Six diodes turn with our alternator's shaft and feed its field. They sit on two aluminium heat sinks, about 100 V apart. Design the part that carries the sinks on the shaft's end and insulates them.

Angles are from the horizontal:

- **Shaft end:** a flat iron boss, 80 mm across, with four M8 bolts on a 44 mm circle at 45°. Two field leads come out of an 18 mm bore in its middle.
- **Heat sinks:** two half rings, 80 mm inside and 180 mm outside. Each has two M6 screws on a 150 mm circle, at 20, 160, 200 and 340°.
- **Diode leads:** six, of 4 mm², come from the front at 96 mm radius, at 55, 90, 125, 235, 270 and 305°.

At 1,800 rpm each sink pulls with 0.3 kg × 188.5² × 0.05 m = 0.53 kN. Cooling air flows past. Yearly volume: 400.

The carrier must insulate and also hold against 0.53 kN from each sink, so I make it from G10, a glass-fibre laminate. It is flat with plain holes, and at 400 a year it is routed from sheet without any tooling.

The disc is 220 mm across and 10 mm thick. If the M6 screws had to take a sink's pull on the holes' walls alone, the pressure would be 530 / (2 × 6 × 10) = 4.4 MPa, which is little for this laminate.

Four 9 mm holes take the M8 bolts. The 18 mm hole in the middle continues the shaft's bore for the field leads.

Ten holes of 6.6 mm serve two purposes: four for the sinks' screws, and six for the diode leads. The lead holes lie just outside the sinks, with more than 10 mm of rim beyond them. They keep the leads from being flung outward as the shaft turns.

CAD program (FreeCAD, mm):

```python
"""Rectifier disc."""

import math
import FreeCAD as App
import Part
from FreeCAD import Vector

X = Vector(1, 0, 0)


def ring(radius, angles):
    """Places (y, z) on a circle about a shaft; 0 degrees points along +y, 90 along +z."""
    return [(radius * math.cos(math.radians(a)), radius * math.sin(math.radians(a))) for a in angles]


def evenly(count, start=0):
    return [start + 360 * k / count for k in range(count)]


SHAFT_BORE = 18
RECTIFIER_T = 10
RECTIFIER_R = 110
DIODE_ANGLES = (55, 90, 125)
RECTIFIER_BOLTS = ring(22, evenly(4, 45))
SINK_BOLTS = ring(75, (20, 160))
DIODE_LEADS = ring(96, DIODE_ANGLES)


def swung(outline, angle):
    c, s = math.cos(math.radians(angle)), math.sin(math.radians(angle))
    return [(u * c - v * s, u * s + v * c) for u, v in outline]


def rounds(places, d, start, end):
    """Cylinders of diameter d along the x axis, to be cut out as holes."""
    return [Part.makeCylinder(d / 2, end - start, Vector(start, y, z), X) for y, z in places]


disc = Part.makeCylinder(RECTIFIER_R, RECTIFIER_T, Vector(0, 0, 0), X)
holes = rounds([(0, 0)], SHAFT_BORE, 0, RECTIFIER_T)
holes += rounds(RECTIFIER_BOLTS, 9, 0, RECTIFIER_T)
holes += rounds([p for a in evenly(2) for p in swung(SINK_BOLTS + DIODE_LEADS, a)], 6.6, 0, RECTIFIER_T)

result = disc.cut(holes)
Part.show(result)
```
